- Keeps walls off one propeller of a 13.6 g toy aircraft. The owner pushes it on from above and pulls it off, without tools.
- Datum: the motor axis at the top of the mounting rib; x points outward, z up.
- Rib: outer face at x 4.9, 4.6 mm wide, on a collar 8 mm across.
- Socket in the rib: x 3.05 to 4.0, 2.7 mm wide, open at the top. A slot 1.4 mm wide opens it outward down to z −2.4. At z −5.6 it widens to 3.5 mm under two ledges; it is open to z −6.9.
- Propeller: 32 mm across, lowest point of the blades at z 3.9.
- A flat wall facing anywhere within 45° of x must touch the guard first.
- Knocks at 1 m/s.
- 800,000 a year.

Only the outer side needs cover, so a rounded triangle of bar, 2 by 1.8 mm, does it with little mass. It reaches x 21.8, which is 5.8 mm past the blade tips, and still leads them by 3.3 mm towards a wall at 45°. Its top is at z 0.9, 3 mm under the blades.

A T-shaped key fits the socket: a 2.6 mm flange inside and a 1.3 mm web in the slot. A heel 4.6 mm wide bears on the rib's outer face, so an inward knock goes straight into the rib; the key takes sideways and vertical ones.

Below the web the key splits into two prongs with barbs. Each bends about 0.35 mm on the way in, about 4% strain, which polypropylene takes repeatedly. The barbs' backs slope, so a firm pull releases them. Injection moulding forms bar, key and barbs together. Resistance to knocks is to be tested.

CAD program (build123d, mm):

```python
"""Guard. A rounded triangle of bar. Its root slides down the collar's rib on a T key, which takes the knocks; two barbed prongs keep it on."""

from math import radians, tan
from build123d import *

DRAFT = 1
RIB_TOP = 16.4
CATCH_Z = 10.8
GUARD_REACH, GUARD_SPREAD = 21.8, 24  # outer radius, and half the angle between the spokes
GUARD_ROOT, GUARD_ROOT_W, GUARD_ROOT_R = 2.7, 4, 4.4  # where the spokes begin, and the hollow round the collar
GUARD_BAR, GUARD_H, GUARD_CORNER_R, GUARD_EYE_R = 2, 1.8, 3.5, 1.2
HEEL_IN, HEEL_T, HEEL_W, HEEL_L = 4.92, 1.5, 4.6, 2.3  # the block between the spokes, which bears on the outside of the rib
KEY_IN, KEY_OUT, KEY_W, WEB_W = 3.1, 3.98, 2.6, 1.3  # a T key: its web runs in the slot, its flange in the socket
PRONG_GAP, KEY_TIP_W, KEY_L = 1.15, 2.4, 6.75  # below the web the key is two springy prongs
BARB, BARB_H = 0.35, 0.3  # each with a barb, whose back slopes so that the guard pulls off


def turned(points, rounds=()):
    """A solid of revolution about z from (radius, z) corners; rounds: (corner number, radius)."""
    with BuildPart() as solid:
        with BuildSketch(Plane.XZ) as profile:
            with BuildLine():
                Polyline(points, close=True)
            make_face()
            for corner, radius in rounds:
                fillet(profile.vertices().sort_by_distance((*points[corner], 0))[0], radius)
        revolve(axis=Axis.Z)
    return solid.part


def bar(x0, x1, width, z0, z1, taper=DRAFT, corner=0):
    """A block along x that stands on z0 and narrows toward z1."""
    with BuildPart() as block:
        with Locations(((x0 + x1) / 2, 0, (z0 + z1) / 2)):
            Box(abs(x1 - x0), width, abs(z1 - z0))
        if corner:
            fillet(block.edges().filter_by(Axis.Z), corner)
        if taper:
            draft([f for f in block.faces() if abs(f.normal_at().Z) < 0.5], Plane((0, 0, z0), z_dir=(0, 0, z1 - z0)), taper)
    return block.part


def key_side():
    """One side of the guard's key as (y, z), from its top to the crest of its barb"""
    back = CATCH_Z - RIB_TOP + 0.03
    half = KEY_W / 2 + 0.05
    return [(KEY_W / 2 - 0.01, GUARD_H / 2), (half, back), (half + BARB, back - BARB_H)]


def guard_hollow():
    """What the guard's root leaves free round the collar."""
    return turned([(0, -KEY_L), (GUARD_ROOT_R - 0.06, -KEY_L), (GUARD_ROOT_R + 0.01, GUARD_H), (0, GUARD_H)])


far = 1.2 * GUARD_REACH
wide = GUARD_ROOT_W / 2 + (far - GUARD_ROOT) * tan(radians(GUARD_SPREAD))
side = [*key_side(), (KEY_TIP_W / 2, -KEY_L), (PRONG_GAP / 2 + 0.04, -KEY_L), (PRONG_GAP / 2, -HEEL_L - 0.4), (PRONG_GAP / 4, -HEEL_L)]
with BuildPart() as key:
    with BuildSketch(Plane.YZ.offset(KEY_IN)):
        Polygon(*side, *[(-y, z) for y, z in reversed(side)], align=None)
    extrude(amount=GUARD_ROOT_R + 0.5 - KEY_IN)
    with BuildSketch(Plane.XZ):
        Polygon((KEY_IN, GUARD_H), (KEY_IN, -HEEL_L), (KEY_IN + 0.04, -KEY_L), (KEY_OUT - 0.04, -KEY_L), (KEY_OUT, -HEEL_L), (KEY_OUT, 0), (HEEL_IN, 0), (HEEL_IN, GUARD_H), align=None)
    extrude(amount=KEY_W, both=True, mode=Mode.INTERSECT)
    add(bar(KEY_OUT - 0.3, HEEL_IN + 0.5, WEB_W, 0.5, -HEEL_L, 0))
with BuildPart() as guard:
    with BuildSketch() as plan:
        Polygon((GUARD_ROOT, GUARD_ROOT_W / 2), (GUARD_ROOT, -GUARD_ROOT_W / 2), (far, -wide), (far, wide), align=None)
        with Locations((GUARD_ROOT, 0)):
            Circle(GUARD_REACH - GUARD_ROOT, mode=Mode.INTERSECT)
        fillet(plan.vertices().group_by(Axis.X)[1], GUARD_CORNER_R)
        with BuildSketch(mode=Mode.PRIVATE) as eye:
            add(offset(plan.sketch, -GUARD_BAR, mode=Mode.PRIVATE))
            split(bisect_by=Plane.YZ.offset(HEEL_IN + HEEL_T + 0.1))
            fillet(eye.vertices().group_by(Axis.X)[0], GUARD_EYE_R)
        fillet(plan.vertices().group_by(Axis.X)[0], 0.9)
        add(eye, mode=Mode.SUBTRACT)
    extrude(amount=GUARD_H / 2, both=True)
    fillet(guard.edges().group_by(Axis.Z)[-1], 0.75)
    fillet(guard.edges().group_by(Axis.Z)[0], 0.3)
    add([guard_hollow(), bar(0, HEEL_IN, 2 * GUARD_REACH, 0, -GUARD_H, 0)], mode=Mode.SUBTRACT)
    heel = bar(HEEL_IN, HEEL_IN + HEEL_T, HEEL_W, 0, -HEEL_L, DRAFT / 2, 0.3)
    add(heel.chamfer(0.2, None, heel.edges().group_by(Axis.Z)[0]))
    add(key)

result = guard.part
```
